- This piece sits in the wall of a ball screw nut. It leads balls that have run one turn back over the screw's crest, to where the turn began.
- Balls: 3.5 mm, centres 10.35 from the screw's axis, lead 5 mm right-hand.
- Screw crest: 10 from the axis.
- Pocket: round-bottomed, 15 in diameter, 8.8 wide. Its axis is parallel to the screw's and 8 from it. It opens into a 21 mm bore, the only way in.
- Lock: a 1.5 mm steel dowel parallel to the axis, 13.6 out and 2 to the side. Its tip stops 1.5 short of the pocket's mid-plane. Some dowels come from one end of the nut, some from the other.
- Load: unloaded balls pushed through by those behind, at up to 2,000 screw turns a minute.
- Greased, -10 to +70 °C.
- 15,000 a year.

Balls slide and knock through this channel, so it is moulded in acetal, which runs well against steel and holds its size in grease.

- The S-shaped channel is 3.85 wide, 0.35 over the ball. It raises the ball's centre by 1.55 to 11.90, which clears the crest by 0.15.
- Its walls reach in to 10.15 from the axis. That is below the ball's centre at entry, so they lift the ball instead of wedging it.
- The channel is open toward the screw, so one core forms it and pulls straight out.
- The back follows the pocket with 0.03 of play a side, so the steel backs the thin lips.
- The length is cut to 13.6, which blunts the ends that would otherwise taper to points.
- Dowel holes of 1.485 give a light press. There is one in each side, placed so that the insert fits either way round.
- Two 2 mm holes core out the back.

CAD program (FreeCAD, mm):

```python
"""Return insert."""

import FreeCAD as App
import Part
from FreeCAD import Vector
from math import cos, pi, radians, sin, tan

SCREW_D, LEAD = 20, 5
PITCH_R = 10.35
POCKET_D, POCKET_W, POCKET_OFFSET = 15, 8.8, 8  # leaves the land behind the next circuit's flank
INSERT_FIT, INSERT_L, INSERT_X = 0.03, 13.6, 9.3  # play a side in the pocket; length and foot, which blunt its horns
HOLLOW_D, HOLLOW_Y, HOLLOW_Z, HOLLOW_FLOOR = 2, 4.6, 2.3, 10.6  # coring from the back
LIP_R = SCREW_D / 2 + 0.15  # the channel's walls reach under the balls' centres, and pick them up
CHANNEL_D, CHANNEL_FLARE = 3.85, 1
CROSS_ANGLE, LIFT = 29, 1.55  # half the crossover's arc, and a ball's rise in it
PIN_D, PIN_GRIP, PIN_X, PIN_Y, PIN_TIP = 1.5, 0.015, 13.6, 2, 1.5  # a dowel from the nearer end locks each insert in
DRAFT = 1

X_AXIS, Z_AXIS = Vector(1, 0, 0), Vector(0, 0, 1)


def polar(r, angle, z=0):
    return Vector(r * cos(radians(angle)), r * sin(radians(angle)), z)


def track(angle):
    """A ball's centre in its closed circuit; the insert is at 0 degrees."""
    def ease(t):
        return (1 - cos(pi * min(max(t, 0), 1))) / 2

    angle = (angle + CROSS_ANGLE) % 360 - CROSS_ANGLE
    crossed = (angle + CROSS_ANGLE) / (2 * CROSS_ANGLE)
    rise = LIFT * ease(3 * min(crossed, 1 - crossed))
    return polar(PITCH_R + rise, angle, LEAD * (0.5 + angle / 360 - ease(crossed)))


def return_channel():
    """The S-shaped crossover: a U, open toward the screw, lofted along the track."""
    shoulder = polar(CHANNEL_D / 2, 90 - CHANNEL_FLARE)
    foot = shoulder + polar(LIFT + 1, 180 - CHANNEL_FLARE)
    far_shoulder = Vector(shoulder.x, -shoulder.y, 0)
    roof = Part.Arc(shoulder, Vector(CHANNEL_D / 2, 0, 0), far_shoulder).toShape()
    walls = Part.makePolygon([far_shoulder, Vector(foot.x, -foot.y, 0), foot, shoulder])
    profile = Part.Wire([roof] + walls.Edges)

    sections = []
    for angle in range(-54, 55, 3):
        way = (track(angle + 0.1) - track(angle - 0.1)).normalize()
        section = profile.copy()
        section.Placement = App.Placement(track(angle), App.Rotation(X_AXIS, way.cross(X_AXIS), way, "ZXY"))
        sections.append(section)
    return Part.makeLoft(sections, True, False, False, 8)


# the drafted block, cut to the round pocket
foot_y = INSERT_L / 2
back_y = foot_y - POCKET_D * tan(radians(DRAFT))
outline = Part.makePolygon([
    Vector(INSERT_X, -foot_y, -POCKET_W),
    Vector(INSERT_X + POCKET_D, -back_y, -POCKET_W),
    Vector(INSERT_X + POCKET_D, back_y, -POCKET_W),
    Vector(INSERT_X, foot_y, -POCKET_W),
    Vector(INSERT_X, -foot_y, -POCKET_W),
])
block = Part.Face(outline).extrude(Vector(0, 0, 2 * POCKET_W))

# both cylinders are turned to keep their seams off the insert
height = POCKET_W - 2 * INSERT_FIT
pocket = Part.makeCylinder(POCKET_D / 2 - INSERT_FIT, height, Vector(POCKET_OFFSET, 0, -height / 2))
pocket = pocket.rotated(Vector(POCKET_OFFSET, 0, 0), Z_AXIS, 180)
bore = Part.makeCylinder(LIP_R, 2 * POCKET_W, Vector(0, 0, -POCKET_W)).rotated(Vector(), Z_AXIS, 180)

body = block.common(pocket).cut(bore).cut(return_channel())

hollow = Part.makeCone(
    HOLLOW_D / 2, HOLLOW_D / 2 + POCKET_D / 2 * tan(radians(DRAFT)), POCKET_D / 2,
    Vector(HOLLOW_FLOOR, HOLLOW_Y, HOLLOW_Z), X_AXIS)
pin = Part.makeCylinder((PIN_D - PIN_GRIP) / 2, POCKET_W, Vector(PIN_X, PIN_Y, PIN_TIP))
for tool in (hollow, pin):  # it fits either way round
    body = body.cut(tool).cut(tool.rotated(Vector(), X_AXIS, 180))

result = body
Part.show(result)
```
